We need the piece that joins a levelling foot to the welded stand of a labelling machine. The stand's rails are 60 × 60 × 3 mm steel tube. Take the middle of a rail's underside as datum.

- The levelling foot has an M12 stud, 50 mm long, and a base 50 mm across. Its axis stands 58 mm out from the datum, square to the rail.
- A lock nut, 18 mm across flats, tightens on the stud from above.
- The piece lies against the rail's underside and stays there for good. The whole stand is coated afterwards.
- Load: the machine may weigh 160 kg and rock on two diagonal feet, so allow 800 N upward on one stud.

Dry packing hall. Four to a machine, 800 a year.

The stud pushes up 28 mm outside the rail's wall, so this is a short cantilever. A laser-cut plate of S235, 100 × 48 × 12 mm, welds to the rail without any bending; only its hole is tapped.

At the rail's edge the stress is 800 N × 28 mm / 1,152 mm³ = 19 MPa, so strength doesn't set the thickness. The thread does: 12 mm gives the M12 stud one diameter of engagement in the plate itself.

The plate reaches 52 mm under the rail and ends 8 mm short of its far side, which leaves a ledge for a fillet weld. Corner radii of 10 mm leave nothing sharp at floor level. The tapped hole stays free of powder.

CAD program (CadQuery, mm):

```python
"""Foot lug. As fitted, z points up and x outward from the rail; z = 0 is the plate's lower face, so the middle of the rail's underside lies at (0, 0, 12)."""

import cadquery as cq

STEEL_T = 12
LUG = (100, 48)
LUG_HOLE = 58

result = (
    cq.Workplane("XY")
    .center(LUG[0] / 2 - 22, 0)
    .rect(*LUG)
    .extrude(STEEL_T)
    .edges("|Z")
    .fillet(10)
    .cut(cq.Workplane("XY").center(LUG_HOLE, 0).circle(12 / 2).extrude(STEEL_T))
)
```
